The lid of a drone's outrunner motor joins shaft, rotor ring and propeller. It must also move cooling air, since the motor and its speed controller together shed about 120 W in hover. Datum: top of the upper bearing's inner ring; heights upward.

- Shaft: 12.04 mm from 0.5 to 11 mm, with a head above. It carries the propeller's tilting moment.
- Touch only the inner ring, within 16 mm diameter.
- Propeller hub: sits at 11 mm on a 42 mm foot, with four M3 screws at (±7, ±15) that reach 6 mm down.
- Rotor ring: 86 mm bore, 89 mm outside, top edge at 1 mm. Magnets fill its bore in to 82 mm, up to -4 mm.
- Bearing tower: 34 mm across, up to 0. Windings reach -2 mm. Air rises between them.
- 5 N m peak, 3,900 rpm, either direction.
- 1,200 a year.

Cooling decides the shape. The lid has to be there anyway, so I make it a radial fan. Twelve straight vanes, 2.5 mm thick, work in either direction. Air enters a 50 mm eye over the bearing tower, runs out through channels 8 mm deep and leaves by twelve slots, 4 mm high, just under the lid.

It is turned from 6061-T6, with the shaft bore and the ring's spigot cut in one chucking so that they run true to each other. Eye, channels and slots are then milled.

The bore is 12.00 mm, which makes a 0.04 mm press fit over 10 mm of length for the tilting moment. A 24 mm boss backs it, stepped to 16 mm where it stands on the inner ring. The spigot is 86.09 mm, a 0.09 mm press in the ring, and stops 0.5 mm above the magnets.

Over the eye the lid is 6 mm thick, enough thread for the hub screws.

The model, in CadQuery:

```python
"""Motor bell. The brief's datum, the top of the upper bearing's inner ring, is at z = 36 here (STEM_Z)."""

import cadquery as cq

STEM_Z = 36
BEARING = (12, 28, 8)  # 6001
ABUTMENT_D = 16  # bears on the inner rings only
MOTOR_D, RING_BORE, RING_Z = 89, 86, (7.5, 37)
RING_FIT, RING_SEAT = 0.09, 4.5  # carries the motor's torque: pressed with retaining compound
BELL_Z = (41, 47)
BELL_BOSS_D = 24
BELL_BOSS_Z = STEM_Z + 0.5
VANES, VANE_T, VANE_R, VANE_Z, FAN_EYE_D = 12, 2.5, (21, 41), (STEM_Z, 44), 50
VENT_H, VENT_ARC_D, VENT_ARC_R = 4, 20, 48
HUB_SCREWS = [(x, y) for x in (-7, 7) for y in (-15, 15)]


def motor_bell_profile():
    bore, spigot, rim, high, skirt = BEARING[0] / 2, (RING_BORE + RING_FIT) / 2, RING_Z[1], BELL_Z[1], VANE_R[1]
    return [(bore, VANE_Z[0]), (skirt, VANE_Z[0]), (skirt, rim - RING_SEAT), (spigot - 0.4, rim - RING_SEAT), (spigot, rim - RING_SEAT + 0.4), (spigot, rim),
            (MOTOR_D / 2, rim), (MOTOR_D / 2, high - 1.5), (MOTOR_D / 2 - 0.5, high - 1), (22, high), (bore + 0.4, high), (bore, high - 0.4)]


bell = cq.Workplane("XZ").polyline(motor_bell_profile()).close().revolve(360, (0, 0, 0), (0, 1, 0))

underside = cq.Workplane("XY", origin=(0, 0, VANE_Z[0]))
for d, floor in ((ABUTMENT_D, BELL_BOSS_Z), (BELL_BOSS_D, BELL_Z[0])):  # the fan's eye, round the boss that stands on the upper bearing
    bell = bell.cut(underside.circle(FAN_EYE_D / 2).circle(d / 2).extrude(floor - VANE_Z[0]))

vanes = (
    underside.polarArray(sum(VANE_R) / 2, 0, 360, VANES)
    .rect(VANE_R[1] - VANE_R[0] + 2, VANE_T)
    .extrude(VANE_Z[1] - VANE_Z[0])
)
channels = (
    underside.circle(VANE_R[1] - 0.2)
    .circle(VANE_R[0] + 0.5)
    .extrude(VANE_Z[1] - VANE_Z[0])
    .cut(vanes)
    .edges("|Z")
    .fillet(3.3)
)
bell = bell.cut(channels)

vents = (
    cq.Workplane("XY", origin=(0, 0, VANE_Z[1]))
    .polarArray(VENT_ARC_R, 180 / VANES, 360, VANES)
    .circle(VENT_ARC_D / 2)
    .extrude(-VENT_H)
)
bell = bell.cut(vents)

screws = (
    cq.Workplane("XY", origin=(0, 0, BELL_Z[1] + 1))
    .pushPoints(HUB_SCREWS)
    .circle(1.5)
    .extrude(VANE_Z[0] - BELL_Z[1] - 2)
)
result = bell.cut(screws)
```
